This flange holds a spring-applied brake square on the standing axle of a robot's drive wheel. Distances run along the axle from the suspension arm's milled face.

- Axle: ground 19.98 mm. A circlip's face lies at 18 mm.
- Brake: 138 mm across, seat at 8 mm, 50 H7 pilot bore, three M5 on a 126 mm circle, 30 N m. Its disc is 112 mm across and has only 0.2 mm of air each side.
- The torque goes to a clamp plate beyond the arm's face, through 6 mm dowels at 33 mm either side of the axle and 14 mm below it. They stand 8 mm out of the flange.
- The brake's lead leaves at 42 mm radius, in line with an upper screw, on the left or the right depending on the wheel's side. A rubber sleeve, 8.2 mm outside, is pressed into the flange and keeps the lead off the metal.
- Wheel and brake drop down past the arm together, so the screws' 2.75 mm heads must clear its face.
- 600 a year, identical for both sides.

Squareness decides this part, because a tilted brake drags. The bore uses the full 18 mm between arm and circlip. Bored 20 H7, it has 0.02 to 0.041 mm of play on the axle, and it bears over 17 mm between its chamfers. At worst the flange can tilt 0.041 / 17, which is 0.14 mm at the disc's rim, inside the 0.2 mm of air. Bore, brake seat and 49.97 mm spigot are cut in one chucking, so no second set-up adds error. I turn it from 6061-T6 bar.

A 104 mm boss, 8 mm thick, stops against the arm. Outside it the rim is only 4 mm thick, so the M5 heads sit in the step with 1.25 mm left to the arm's face.

The two dowels lie 36 mm from the axis. If only one bears, it takes 30 / 0.036 = about 840 N, or a mean of 17.5 MPa on the aluminium over 8 mm. The clamp also levers the dowel in its hole. With the load right at the dowel's tip, 12 mm from the middle of the hole, the hole's edge sees 17.5 × (1 + 6 × 12 / 8) = 175 MPa. 6061-T6 yields at about 275 MPa, so it holds.

There are two 8 mm lead holes, one for each side of the robot, so left and right wheels share one flange.

CAD program (FreeCAD, mm):

```python
"""Brake flange. Its bore lies on the ground axle, and its face and spigot square and centre the brake; the boss stops on the arm's milled side. z runs along the axle toward the wheel, with the arm's face at z = -86, and y points up."""

import math
import FreeCAD as App
import Part
from FreeCAD import Vector

BEARING_BORE = 20
BRAKE_D = 138
BRAKE_Z = (-78, -49.5)
BRAKE_PILOT = 50
BRAKE_PCD = 126
BRAKE_ANGLES = (30, 150, 270)
BRAKE_LEAD_R = 42
BRAKE_LEAD_HOLE = 8
MOUNT_BOSS, MOUNT_HUB, MOUNT_SPIGOT = (104, 8), (32, 10), (BRAKE_PILOT - 0.03, 4)  # the brake's flange: diameters, and heights from the brake's seat
MOUNT_RIM_T = 4  # its rim is thin, so that the screws' heads pass the arm as the wheel comes down
ARM_SIDE, CIRCLIP_Z = BRAKE_Z[0] - MOUNT_BOSS[1], BRAKE_Z[0] + MOUNT_HUB[1]  # the flange lies between these
DOWEL_D = 6
DOWEL_AT = (33, -14)
CLEAR = {2.5: 2.9, 3: 3.4, 4: 4.5, 5: 5.5, 8: 9, 10: 11}
LEAD_IN = 0.5
SIDES = (-1, 1)


def sin(angle):
    return math.sin(math.radians(angle))


def cos(angle):
    return math.cos(math.radians(angle))


def turned_section(points):
    """Half the section of a piece that is round about z, from (diameter, z) points."""
    corners = [Vector(d / 2, 0, z) for d, z in points]
    return Part.Face(Part.makePolygon(corners + corners[:1]))


def rims(part, *circles):
    """The round edges about z with these (diameter, z)."""
    return [e for e in part.Edges if isinstance(e.Curve, Part.Circle) for d, z in circles if abs(e.Curve.Radius - d / 2) < 1e-3 and abs(e.Curve.Center.z - z) < 1e-3]


BRAKE_SCREWS = [(BRAKE_PCD / 2 * cos(angle), BRAKE_PCD / 2 * sin(angle)) for angle in BRAKE_ANGLES]
BRAKE_LEADS = [(BRAKE_LEAD_R * cos(angle), BRAKE_LEAD_R * sin(angle)) for angle in BRAKE_ANGLES[:2]]  # turned by one screw, the same brake has its lead in front on either side
DOWELS = [(a * DOWEL_AT[0], DOWEL_AT[1]) for a in SIDES]

face, rim = BRAKE_Z[0], BRAKE_Z[0] - MOUNT_RIM_T
(boss, boss_t), (hub, _), (spigot, spigot_l) = MOUNT_BOSS, MOUNT_HUB, MOUNT_SPIGOT
flange = turned_section([
    (BEARING_BORE, ARM_SIDE), (boss, ARM_SIDE), (boss, rim), (BRAKE_D, rim), (BRAKE_D, face),
    (spigot, face), (spigot, face + spigot_l), (hub, face + spigot_l), (hub, CIRCLIP_Z), (BEARING_BORE, CIRCLIP_Z),
]).revolve(Vector(0, 0, 0), Vector(0, 0, 1), 360)
flange = flange.makeChamfer(LEAD_IN, rims(flange, (BEARING_BORE, ARM_SIDE), (boss, ARM_SIDE), (BRAKE_D, rim), (spigot, face + spigot_l), (hub, CIRCLIP_Z), (BEARING_BORE, CIRCLIP_Z)))
for spots, d in ((BRAKE_SCREWS, CLEAR[5]), (BRAKE_LEADS, BRAKE_LEAD_HOLE), (DOWELS, DOWEL_D)):
    for x, y in spots:
        flange = flange.cut(Part.makeCylinder(d / 2, boss_t, Vector(x, y, ARM_SIDE)))

result = flange
Part.show(result)
```
